A robotic mower charges through two ports in its nose, and this is the holder behind the left one. Heights are from the port's centre; lengths are ahead of the rear axle. The nose wall has an opening of 50 x 30 mm; its inner face lies about 415 mm ahead and slants 14 degrees. A dock prong enters there and spreads against a U of bronze strip, 46 mm wide and 24 high. The U's back lies at 372.5 mm, where a 2.9 mm screw holds it, and its legs point forward 35 mm. The holder fixes under the body's flat floor, 28.5 mm below centre, by two 3.9 mm screws from below, 16 mm to each side and 352 mm ahead. It also backs a bumper spring, 10 mm across, 38.5 mm below centre: the spring ends at 384 mm and pushes rearward with up to 11 N. Rain gets in. 20,000 a year.

The holder insulates, guides the prong and backs a spring, and everything in it can point fore and aft. One two-plate mould therefore forms it without slides, in weatherproof ASA.

A box open to the front leads the prong in. Its mouth is cut at 14 degrees to follow the nose wall. Two slots of 1.8 mm in the back wall let the contact's legs through from behind, and its screw goes into a blind boss, so that the screw hole does not leak. The back wall alone would close that hole at the front with only 0.4 mm of plastic, too thin to fill reliably. A pad on its front face there, 6 mm across and 0.8 mm high, brings the skin to 1.2 mm.

A 3.2 mm tongue runs back under the body's floor. Cross holes in it would need side cores, so the screw holes are slots open to the rear.

The spring sits in a 12 mm deep cup below the box. The cup hangs from a neck about 6 mm wide and 3 mm thick. With 11 N at 6.8 mm that is about 8 MPa: acceptable, but the weakest place of the piece.

The part in build123d (millimetres):

```python
"""Left socket. x and y start at the middle of its port, x toward the mower's middle and y up; z starts at the rear axle and runs rearward, so lengths ahead are negative. The tongue goes under the body's floor."""

import math
from build123d import *

ADD = Mode.ADD
CUT = Mode.SUBTRACT
SIDES = (1, -1)
DRAFT = 1
PIN_DRAFT = 0.55
COVE = 1.5
PORT_X, PORT_Z, PORT_W, PORT_H = 68.5, 128.5, 50, 30
PILOT = 3.1
CLEAR = 4.3
SMALL_PILOT = 2.3
NOSE_Z = 100
BUMPER_SPRING_Z, BUMPER_SPRING_Y = 90, (-420.5, -384)
SOCKET_Y, CONTACT_Y, SOCKET_SCREWS = (-412.9, -382), -372.5, [(PORT_X - 16, -352), (PORT_X + 16, -352)]
SOCKET_SLANT = 14  # the mouth follows the nose
CONTACT_H = 24
CONTACT_W = 46


def tan(degrees):
    return math.tan(math.radians(degrees))


def rect(x0, x1, y0, y1, r=0):
    return [(x0, y0, r), (x1, y0, r), (x1, y1, r), (x0, y1, r)]


def oblong(width, length, r=0, x=0, y=0):
    return rect(x - width / 2, x + width / 2, y - length / 2, y + length / 2, r)


def outline(corners, grow=0.0, z=0.0):
    """A closed wire through corners (x, y, radius), moved outward by grow."""
    points = [Vector(c[0], c[1], z) for c in corners]
    sense = math.copysign(1, sum(a.cross(b).Z for a, b in zip(points, points[1:] + points[:1])))
    turns = []
    for k, point in enumerate(points):
        come, go = (point - points[k - 1]).normalized(), (points[(k + 1) % len(points)] - point).normalized()
        out = Vector(come.Y + go.Y, -come.X - go.X) * (sense / (1 + come.dot(go)))
        corner, convex = point + out * grow, math.copysign(1, come.cross(go).Z) * sense
        if len(corners[k]) < 3 or not corners[k][2]:
            turns.append((corner, None, corner))
            continue
        radius = max(corners[k][2] + convex * grow, 0.3)
        reach = radius * math.sqrt(out.dot(out) - 1)
        turns.append((corner - come * reach, corner - out.normalized() * convex * radius * (out.length - 1), corner + go * reach))
    edges = []
    for (start, middle, end), following in zip(turns, turns[1:] + turns[:1]):
        edges += [Edge.make_three_point_arc(start, middle, end)] if middle is not None else []
        edges.append(Edge.make_line(end, following[0]))
    return Wire(edges)


def Prism(corners, z0, z1, draft=DRAFT, grow=0.0, on=Plane.XY, mode=ADD):
    """An outline at z0, extruded to z1; it narrows on its way by the draft."""
    foot = outline(corners, grow, z0)
    if draft:
        solid = Solid.make_loft([foot, outline(corners, grow - abs(z1 - z0) * tan(draft), z1)], ruled=True)
    else:
        solid = Solid.extrude(Face(foot), (0, 0, z1 - z0))
    return BasePartObject(solid.moved(on.location), mode=mode)


def Pocket(corners, z0, z1, radius=COVE, draft=DRAFT, grow=0.0):
    """Cuts a prism from its mouth at z0 to its floor at z1, which is rounded into the walls."""
    room = Prism(corners, z0, z1, draft, grow, mode=Mode.PRIVATE)
    return BasePartObject(room.fillet(radius, within(room.edges(), z=(z1, z1))), mode=CUT)


def Turned(profile, on=Plane.XY, mode=ADD):
    """A profile of corners (r, z, radius), revolved about z."""
    return BasePartObject(Solid.revolve(Face(outline(profile)).moved(Plane.XZ.location), 360, Axis.Z).moved(on.location), mode=mode)


def Post(d, z0, z1, draft=0.6, lead=0.0, on=Plane.XY, mode=ADD):
    """A round post or hole, d across at z0, that narrows toward z1 by the draft; lead is a chamfer that widens it at z0."""
    mouth = [(d / 2 + lead, z0), (d / 2, z0 + math.copysign(lead, z1 - z0))] if lead else [(d / 2, z0)]
    return Turned([(0, z0), *mouth, (d / 2 - (abs(z1 - z0) - lead) * tan(draft), z1), (0, z1)], on, mode)


def sharp_edges(part, sense):
    """The edges at which two faces meet in a ridge (1) or in a notch (-1)."""
    edges, first_sides = ShapeList(), {}
    for face in part.faces():
        for edge in face.edges().filter_by(lambda edge: edge.length > 0.01):
            normal = face.normal_at(edge @ 0.5)
            if normal.cross(first_sides.setdefault(edge, normal)).dot(edge % 0.5) * sense > 0.6:
                edges.append(edge)
    return edges


def inside_corners(part):
    return sharp_edges(part, -1)


def within(edges, x=(-500, 500), y=(-500, 500), z=(-500, 500)):
    """The edges that lie wholly inside these bounds."""
    return ShapeList(edge for edge in edges if all(low - 0.01 < at < high + 0.01 for t in (0, 0.5, 1) for at, (low, high) in zip(edge @ t, (x, y, z))))


def screw_boss(foot, top, deep, small=False):
    """A boss that stands on foot, cored from its top for a thread-forming screw."""
    Post(6.6 if small else 8.6, foot, top)
    Post(SMALL_PILOT if small else PILOT, top, top - math.copysign(deep, top - foot), PIN_DRAFT, 0.4, mode=CUT)


mouth, back = SOCKET_Y
plan, spring, tongue = oblong(PORT_W + 2, PORT_H + 3, 6), BUMPER_SPRING_Z - PORT_Z, NOSE_Z - PORT_Z
with BuildPart() as socket:
    Prism(plan, back + 3, mouth - 9, 0.6, 2.8)
    split(bisect_by=Plane((0, 0, mouth), z_dir=(tan(SOCKET_SLANT), 0, 1)))
    Prism(rect(-24, 24, tongue - 3.2, -PORT_H / 2 - 2), back + 3, back, 0)
    Prism(rect(-24, 24, tongue - 3.2, tongue), back + 3, SOCKET_SCREWS[0][1] + 6, 0.5, 0.0)
    fillet(within(inside_corners(socket.part), y=(tongue, tongue)), COVE)
    Pocket(plan, mouth - 9, back, draft=0.6)
    with GridLocations(16, 1, 2, 1):  # grooves along the tongue
        Prism(oblong(1.4, 2, 0, 0, tongue - 3.5), SOCKET_SCREWS[0][1] + 6, back + 3, 0.5, mode=CUT)
    Post(6, back + 1, back - 0.8)  # pad that thickens the skin in front of the contact screw's hole
    screw_boss(back + 2, CONTACT_Y, CONTACT_Y - back - 0.4, small=True)
    for side in SIDES:
        Prism(oblong(1.8, CONTACT_H + 0.6, 0, side * (CONTACT_W / 2 - 0.3)), back, back + 3, 0, mode=CUT)
    with Locations((0, spring)):
        Post(15, back + 3, back - 14)
        Post(11.4, back - 14, BUMPER_SPRING_Y[1], mode=CUT)
        Post(7, back + 3, BUMPER_SPRING_Y[1] + 2, mode=CUT)
    with Locations(Plane.XZ):
        for x, y in SOCKET_SCREWS:
            Prism(rect(x - PORT_X - CLEAR / 2, x - PORT_X + CLEAR / 2, y - CLEAR / 2, y + 10, 2.1), -tongue - 1, -tongue + 4, 0, mode=CUT)

result = socket.part
```
